In the power compartment of a generator set, 491 mm wide and 870 mm high, clear covers keep hands off live 400 V bars, and this part closes what the covers leave open round their edge. Measured from the lower left corner, the bars sit on a plate that spans 50 to 445 mm across and 66 to 830 mm up, and that is wired outside and then passed in from the front through this part. The covers lie on its front face from 49 to 446 mm across and 24 to 852 mm up, and are held by M5 screws at 90 and 405 mm across, 33 and 843 mm up; people lean on them when they connect cables, and 400 sets are built a year.

The opening has to pass the wired plate and still leave no way in for a finger. It is 401 x 790 mm: 3 mm clear of the plate at both sides and the top, and 23 mm at the bottom. The covers lap it by 19 mm above and below; at the sides a gap of 2 mm remains, which no finger enters. Where a breaker comes through the upper cover's left edge, the gap beside it is 5.5 mm, which still stops a finger. Two notches for leads in that cover's right edge are 12 mm high: a fingertip may enter there, but bare live metal lies over 100 mm away.

All this lies in one plane, so the part is a flat frame, cut by laser from S235. It is welded to the compartment's walls and powder coated with them. The outline fills the compartment, except for 1 mm above the deck.

Four M5 threads are tapped straight into the frame, as no hand could hold a nut behind it once the plate is in. Its 3 mm give them almost four turns; sheet of 2 mm would give two and a half.

CAD program (FreeCAD, mm):

```python
"""Shield frame."""

import FreeCAD as App
import Part
from FreeCAD import Vector

DECK = 690
BAY_HALF = 405  # half the width that the cabinet may take
SHEET = 2  # canopy and cabinet
CABINET_HALF = BAY_HALF - SHEET
CABINET_IN = CABINET_HALF - SHEET
DIVIDER_X = -90
SHELF_Z = 1560
PLATE_X = (-40, 355)
PLATE_Z = (756, 1520)
SHIELD_T = 3
SHIELD_OPENING = (PLATE_X[0] - 3, PLATE_X[1] + 3, 733, PLATE_Z[1] + 3)
SHIELD_SCREWS = {s: [(x, z + s * 10) for x in (0, 315)] for s, z in zip((-1, 1), SHIELD_OPENING[2:])}


def make_shield_frame():
    """Shuts the power compartment round its two clear covers.

    x runs across and y up, from a point 90 to the right of the compartment's lower left corner and 690 below it.
    The front face lies on z = 0, and z points to the front.
    """
    frame = Part.makeBox(CABINET_IN - DIVIDER_X, SHELF_Z - (DECK + 1), SHIELD_T, Vector(DIVIDER_X, DECK + 1, -SHIELD_T))

    x0, x1, y0, y1 = SHIELD_OPENING
    opening = Part.makeBox(x1 - x0, y1 - y0, SHIELD_T + 2, Vector(x0, y0, -SHIELD_T - 1))
    corners = [e for e in opening.Edges if e.BoundBox.ZLength > SHIELD_T]
    opening = opening.makeFillet(2, corners)

    screws = [
        Part.makeCylinder(5 / 2, SHIELD_T + 2, Vector(x, y, -SHIELD_T - 1))
        for x, y in SHIELD_SCREWS[1] + SHIELD_SCREWS[-1]
    ]
    return frame.cut([opening] + screws)


result = make_shield_frame()
Part.show(result)
```
